The upper plug-in arm of a 12 kV breaker pole is live along its whole length. It needs an insulating cover that leaves only its tip bare. Lengths count from the flat resin face that the arm stands on.

- The arm is 38 mm round up to 209 mm. The last 19 mm, 35 across, must stay free for the cubicle's contact.
- A butt joint in the arm, 12 mm from the face, must be covered too.
- The resin face is flat for at least 44 mm round the arm's axis.
- The arm runs warm at 1250 A; dust and condensation occur.
- It goes on over the tip after the arm is bolted, stays put when the truck is racked in and out, and comes off if the arm is changed.
- Quantity: 3,000 a year.

It has to stretch over the arm, grip it and stand its heat, which suits moulded silicone. The bore is 37 mm on a 38 mm arm. That stretch of 2.7% holds it without glue, so it can be pulled off again.

It is 209 mm long, from the resin face over the butt joint to the start of the bare tip. The wall is 6 mm at the tip end, about 12 mm at 26 mm from the face, and 20.5 mm at the foot. The thick foot covers the joint and lengthens the path from the arm out along the resin face. Its 39 mm radius stays on the flat.

The outside tapers all the way, so it leaves the mould easily. A 60 mm blend joins foot and barrel, and the tip end's outer edge is rounded by 2.5 mm.

CAD program (OpenSCAD, mm):

```openscad
// Upper sleeve.

$fn = 180;

STUB_OUT = 12;
TIP_L = 19;
ARM_L = 216;
SLEEVE_BORE = 37;  // stretched onto the arm
SLEEVE_L = STUB_OUT + ARM_L - TIP_L;
blend = 60;
UPPER_SLEEVE = [[39, 0], [29.5, 26, blend], [24.5, SLEEVE_L, 2.5]];

function xy(p) = [p[0], p[1]];
function unit(v) = v / norm(v);

// Points of an arc of radius r that rounds corner p between its neighbours a and b.
function rounded(a, p, b, r, steps = 16) =
    let (
        u = unit(a - p),
        v = unit(b - p),
        half = acos(u * v) / 2,
        centre = p + unit(u + v) * r / sin(half),
        first = p + u * r / tan(half) - centre,
        start = atan2(first[1], first[0]),
        sweep = sign(cross(v, u)) * (180 - 2 * half)
    )
    [for (i = [0 : steps])
        let (t = start + sweep * i / steps)
        centre + r * [cos(t), sin(t)]];

// A profile of corners [radius, height], or [radius, height, blend].
module half_section(corners) {
    n = len(corners);
    polygon([
        for (i = [0 : n - 1])
            let (c = corners[i])
            each len(c) > 2
                ? rounded(xy(corners[(i + n - 1) % n]), xy(c), xy(corners[(i + 1) % n]), c[2])
                : [c]
    ]);
}

bore = [[SLEEVE_BORE / 2, SLEEVE_L], [SLEEVE_BORE / 2, 0]];

rotate_extrude()
    half_section(concat(UPPER_SLEEVE, bore));
```
